- Closes the top of a robot's trunk and carries the drive that turns its head.
- Datum: the neck's turning axis, at the level of the trunk frame's top. x is sideways, y rearward, z up.
- Frame: two pads, from x 23.5 to 50 on each side and 24 mm deep, with M4 threads at x ±40, y 0.
- Drive: 44 mm in diameter, hanging between the pads, with a 33.5 mm nose, four M2.5 screws on a 39 mm circle and 2 mm dowels. Its output face is at z 5, its nose ends 1 mm below that, and the shoulder by which it is bolted up from below is at z 0.
- A rubber neck sleeve is bonded on top. Its foot is an oval that reaches x ±96, y −49 and y 52.
- The covers' opening round it is 192.8 mm wide.
- The head's 3 mm cable passes with its plug at y −33.
- Load: 15 N m peak, in turning or nodding. 500 a year.

The drive's shoulder lies level with the frame's top and its nose stands 4 mm above it, so a plate of just that thickness lies flat on the pads and is itself the drive's seat. It is milled from 7075-T6 in two set-ups.

The outline, 192 by 100 mm, reaches the foot of the rubber sleeve at its front, its rear and both ends, and still passes the covers' opening. The sleeve is bonded at those four places and spans the stretches between them by itself.

In the middle is the reamed bore for the drive's nose, with its dowel holes and countersinks. The drive is bolted in on the bench, and both go onto the frame together. Two countersunk M4 screws hold them, and no head stands up inside the sleeve.

Nodding is the harder load. It rocks the plate on the pads' edges, 12 mm from the screws: 15 / 0.012 = 1,250 N, or 625 N a screw, where an M4 clamps with about 4 kN. The cable's hole is 13 mm, wide enough for the plug.

The model, in OpenSCAD:

```openscad
// Neck deck. Its underside, at the brief's z 0, is drawn at z 378.

$fn = 192;
eps = 0.01;

LEAD_IN = 0.5;
CLEAR = [[2.5, 2.9], [4, 4.5]];  // screw, clearance hole

// the neck yaw drive
nose = 33.5;
seat = 4;
mount = 2.5;
mounts = 4;
mount_circle = 39;
dowel = 2;

GAP = 1;
PIN_PLAY = 0.07;  // on the diameter, round the drive's dowels; its nose does the centring

NECK_YAW_FACE = 383;
DECK_SCREWS = [[-40, 0], [40, 0]];
HEAD_CABLE = [0, -33];

top = NECK_YAW_FACE - GAP;

function spots_on(d, count, first = 0) =
    [for (k = [0 : count - 1]) d / 2 * [cos(first + k * 360 / count), sin(first + k * 360 / count)]];

// Cuts a hole at each spot, down from z 0.
module drilled(spots, d, depth) {
    for (spot = spots)
        translate([spot.x, spot.y, -depth - eps])
            cylinder(h = depth + 2 * eps, d = d);
}

// The chamfer at the mouth of a bore, on the side from which its part comes; it narrows upwards from z 0.
module led_in(d) {
    translate([0, 0, -eps])
        cylinder(h = LEAD_IN + 0.1 + eps, d1 = d + 2 * LEAD_IN + 2 * eps, d2 = d - 0.2);
}

// Clearance holes for ISO 10642 heads.
module countersunk(spots, screw, depth) {
    head = 2.24 * screw;
    d = lookup(screw, CLEAR);
    sink = (head - d) / 2;
    drilled(spots, d, depth);
    for (spot = spots)
        translate([spot.x, spot.y, -sink])
            cylinder(h = sink + eps, d1 = d, d2 = head + 2 * eps);
}

// Where a drive is bolted in: the bore for its nose, its two dowels, and its screws.
module drive_seat() {
    drilled([[0, 0]], nose, seat);
    translate([0, 0, -seat]) led_in(nose);
    drilled(spots_on(mount_circle, 2), dowel + PIN_PLAY, seat);
    countersunk(spots_on(mount_circle, mounts, 180 / mounts), mount, seat);
}

module outline() {
    hull() {
        for (x = [-76, 76])
            translate([x, 0]) circle(r = 20);
        translate([0, 1.5]) circle(r = 50);
    }
}

translate([0, 0, top])
    difference() {
        translate([0, 0, -seat]) linear_extrude(height = seat) outline();
        drive_seat();
        countersunk(DECK_SCREWS, 4, seat);
        drilled([HEAD_CABLE], 13, seat);
    }
```
